Four upright guides keep a robot's lifting platform from moving sideways. This note covers one of them; we use 1,200 a year.

Heights are above the ground with the platform down. The guide hangs from a 12 mm plate with its underside at 405 mm, which has a 9 mm hole countersunk for an M8 screw. It slides in a fixed bronze bush, bore 20.1 mm, from 326 to 367 mm. The plate rises 60 mm, with 1 mm of overrun at each end. A floor lies at 223 mm.

Two inductive switches, adjustable by 4 mm, are centred at 256 and 316 mm beside it. The lower end should just reach the first when down and just clear the second when up.

Side load is up to 780 N, and one guide may have to take it all.

The bush calls for a hard, smooth 20 mm surface, which ground and hardened shaft already has. It is bought as bar, cut and faced on a lathe, and never touched on its diameter. Steel also triggers the inductive switches.

The switches set the length. From 405 mm down to 255 is 150 mm, so the end sits at the lower switch when down and at 315 when up. Raised by 61 mm, the end is at 316 mm, still 10 mm below the bush, so the whole bush stays in use. Down, it clears the floor by 31 mm.

The worst bending is with the platform up, when 98 mm stands free above the bush. 780 N x 98 mm / 785 mm³ gives 97 MPa, low for this steel.

The top has an M8 thread 18 mm deep, tapped into the soft core. A 1 mm chamfer below leads the rod into its bush.

The model, in build123d:

```python
"""Guide rod. z = 0 is its top face, 405 mm above the ground with the platform down."""

from build123d import *

ROD_D = 20
ROD_L = 150
CUT = Mode.SUBTRACT


def circles(points, d, mode=CUT):
    with Locations(*points):
        Circle(d / 2, mode=mode)


def outline(corners):
    """A face through corners (u, v) or (u, v, radius)."""
    points = [c[:2] for c in corners]
    clockwise = sum(a[0] * b[1] - a[1] * b[0] for a, b in zip(points, points[1:] + points[:1])) < 0
    with BuildSketch() as face:
        Polygon(*(points[::-1] if clockwise else points), align=None)
        for u, v, r in (c for c in corners if len(c) == 3):
            fillet(face.vertices().sort_by_distance((u, v, 0))[0], r)
    return face.sketch


def prism(face, plane, start, end, mode=Mode.ADD):
    extrude(plane.offset(start) * face, end - start, dir=plane.z_dir, mode=mode)


def rounds(d, z0, z1, points=((0, 0),), plane=Plane.XY, mode=Mode.ADD):
    with BuildSketch() as face:
        circles(points, d, Mode.ADD)
    prism(face.sketch, plane, z0, z1, mode)


def holes(d, z0, z1, points=((0, 0),), plane=Plane.XY):
    rounds(d, z0, z1, points, plane, CUT)


def turned(profile, mode=Mode.ADD):
    """A body of revolution about z through corners (diameter, z) or (diameter, z, chamfer)."""
    corners, points = [Vector(c[0] / 2, c[1]) for c in profile], []
    for k, (c, p) in enumerate(zip(profile, corners)):
        points += [p + (q - p).normalized() * c[2] for q in (corners[k - 1], corners[(k + 1) % len(corners)])] if len(c) == 3 else [p]
    revolve(Plane.XZ * outline([(p.X, p.Y) for p in points]), Axis.Z, mode=mode)


with BuildPart() as piece:
    turned([(0, -ROD_L), (ROD_D, -ROD_L, 1), (ROD_D, 0, 0.5), (0, 0)])
    holes(8, -18, 0)

result = piece.part
```
